Under each arm of a toy drone an LED shines down through a window. Design the clear piece that fills the window and carries the LED's board.

The window is a round-ended slot, 19.4 x 6.6 mm, in a floor 1.2 mm thick. Inside the arm there is a flat seat round it, 26.6 x 8.6 mm. The piece goes in from inside.

The board is 26 x 6 x 0.8 mm, with a 1.5 mm hole 11 mm to each side of its middle. Its LED faces down. Once the arm is closed, two posts bear on the board from above, 8.5 mm to each side of the middle.

The piece has to stay put during assembly with no glue or screws, and survive landings on gravel. 360,000 a year.

Polycarbonate is clear and tough enough for gravel, and a polished two-plate mould gives the finish.

A 26 x 8 mm flange, 1.1 mm thick, lies on the seat, so the lens can't fall out through the window. Its body, 19 x 6.2 mm, leaves 0.2 mm all round and stands 1.4 mm below the arm, where the light can spread sideways. Its lower edge is rounded to 1.2 mm. The inside is hollowed to leave about 1.1 mm of wall and make room for the LED.

Six small ribs on the body are 0.1 mm tight across the window and hold the lens while the arm is open. Two 1.6 mm pegs do the same for the board in its 1.5 mm holes. All have chamfered ends to start them. After closing, the posts hold board and lens down together.

CAD program (build123d, mm):

```python
"""Lens."""

import math
from build123d import *

DRAFT = 1.0
BITE = 0.1  # by so much the ribs are tight across the window, and each peg in its hole
LENS = (19, 6.2)
LENS_FLANGE = (26, 8)
LENS_DEEP = 2.6
LENS_T = 1.1
LENS_GAP = 0.2
LENS_RIB = 1
LIGHT_BOARD = (26, 6, 0.8)
LIGHT_PEG_AT = 11
LIGHT_PEG_HOLE = 1.5


def slope(degrees):
    return math.tan(math.radians(degrees))


def cone(d, z0, z1, at=(0, 0), draft=DRAFT):
    """A round boss or pin, d across at z0, that widens by its draft toward z1."""
    base, length = Plane((*at, z0), z_dir=(0, 0, z1 - z0)), abs(z1 - z0)
    return Solid.make_cone(d / 2, d / 2 + length * slope(draft), length, base) if draft else Solid.make_cylinder(d / 2, length, base)


def peg(d, z0, z1, at):
    """A straight peg from z0, with a chamfer at z1."""
    pin = cone(d, z0, z1, at, 0)
    return pin.chamfer(0.3, None, pin.faces().sort_by(Axis.Z)[-1 if z1 > z0 else 0].edges())


def lens_hollow():
    with BuildPart() as hollow:
        with BuildSketch(Plane.XY.offset(LENS_T)):
            SlotOverall(LENS[0] - 2 * LENS_T, LENS[1] - 2 * LENS_T)
        extrude(amount=-LENS_DEEP, taper=5)
    return hollow.part


with BuildPart() as lens:
    with BuildSketch():
        SlotOverall(*LENS)
    extrude(amount=-LENS_DEEP, taper=3)
    fillet(lens.faces().sort_by(Axis.Z)[0].edges(), 1.2)
    with BuildSketch():
        SlotOverall(*LENS_FLANGE)
    extrude(amount=LENS_T)
    add(lens_hollow(), mode=Mode.SUBTRACT)
    # six ribs that nip in the arm's window, and two pegs that the light board is pressed on, all with a lead-in
    x, y = (size / 2 + LENS_GAP + BITE / 2 - LENS_RIB / 2 for size in LENS)
    add([peg(LENS_RIB, 0, -1.5, at) for at in [(x, 0), (-x, 0), *((a * LENS[0] / 4, b * y) for a in (1, -1) for b in (1, -1))]])
    add([peg(LIGHT_PEG_HOLE + BITE, LENS_T, LENS_T + 2 * LIGHT_BOARD[2], (way * LIGHT_PEG_AT, 0)) for way in (1, -1)])

result = lens.part
```
